A small underwater thruster needs a shaft that guides its rotor and keeps it from moving along its axis. Zero is the rotor's thrust face. On one side of it, the rotor offers a 5 mm bore, 11.9 mm deep, for a permanent fit. On the other, the shaft runs in two plastic sleeve bearings, bored 5 F10 (5.01 to 5.06 mm) once pressed in, from 0.6 to 5.6 mm and from 27.1 to 32.1 mm, each with a 1 mm flange at its outer end; a standard 5 mm collar, 6 mm long, follows from 32.7 mm, with an M3 set screw in its middle. Thrust washers 0.5 mm thick are bonded to the thrust face and to the collar. The collar sets the end play, 0.1 mm each way, and must come off again for service. Thrust is 36 N either way at 5,400 rpm, sea water lubricates the bearings, and 240 shafts are used a year.

Sea water and a plastic bearing call for a smooth shaft that does not rust: 316 stainless, turned, with the journal ground and the whole passivated.

The journal is 4.95 mm, which gives the bearings 0.06 to 0.11 mm of clearance. It ends just past the thrust face, where a knurled seat of 5.03 mm begins and is pressed into the rotor. A taper to 4.4 mm starts it in the bore.

When thrust reverses, the collar holds the rotor and the shaft is in tension. A groove 3.4 mm wide and 4.4 mm across takes the set screw's point, centred 35.7 mm from the thrust face. It is wider than the M3 screw, so the fitter can still set the end play. At the groove 36 N gives 36 / 15.2 = 2.4 MPa, so strength does not decide the diameter; the standard bearings and collar do.

The part in build123d (millimetres):

```python
"""Rotor shaft. The rotor's thrust face, the brief's zero, is at z = 51.1 (BELL_FROM); bearings and collar lie from there toward -z."""

from build123d import *

STEM_FROM = 20
STEM_TO = 49.5
SLEEVE_FLANGE_T = 1
SHAFT_D = 5
END_FLOAT = 0.1
THRUST_WASHER_T = 0.5  # each flange runs on a ground washer: 0.5 MPa at 2.3 m/s under the full 36 N
SHAFT_FROM = 11.5
COLLAR_D = 10
COLLAR_L = 6
HUB_TO = 61


def turned(points, mode=Mode.ADD):
    """Revolves a half section of (diameter, z) points about z."""
    with BuildSketch(Plane.XZ) as section:
        Polygon(*[(d / 2, z) for d, z in points], align=None)
    revolve(section.sketch, Axis.Z, mode=mode)


THRUST_ROOM = SLEEVE_FLANGE_T + END_FLOAT + THRUST_WASHER_T
BELL_FROM = STEM_TO + THRUST_ROOM
COLLAR_Z = STEM_FROM - THRUST_ROOM - COLLAR_L / 2
SHAFT_GROOVE_D, SHAFT_GROOVE_W = 4.4, 3.4  # takes the set screw's point
SHAFT_RUN = SHAFT_D - 0.05
SHAFT_PRESS = SHAFT_D + 0.03  # the seat in the rotor is knurled, and drawn smooth
SHAFT = [(SHAFT_RUN - 0.8, SHAFT_FROM), (SHAFT_RUN, SHAFT_FROM + 0.4), (SHAFT_RUN, BELL_FROM + 0.2), (SHAFT_PRESS, BELL_FROM + 0.6), (SHAFT_PRESS, HUB_TO - 0.5), (SHAFT_D - 0.6, HUB_TO)]

with BuildPart() as shaft:
    turned([(0, SHAFT_FROM), *SHAFT, (0, HUB_TO)])
    z0, z1 = COLLAR_Z - SHAFT_GROOVE_W / 2, COLLAR_Z + SHAFT_GROOVE_W / 2
    turned([(SHAFT_GROOVE_D, z0), (COLLAR_D, z0), (COLLAR_D, z1), (SHAFT_GROOVE_D, z1)], Mode.SUBTRACT)

result = shaft.part
```
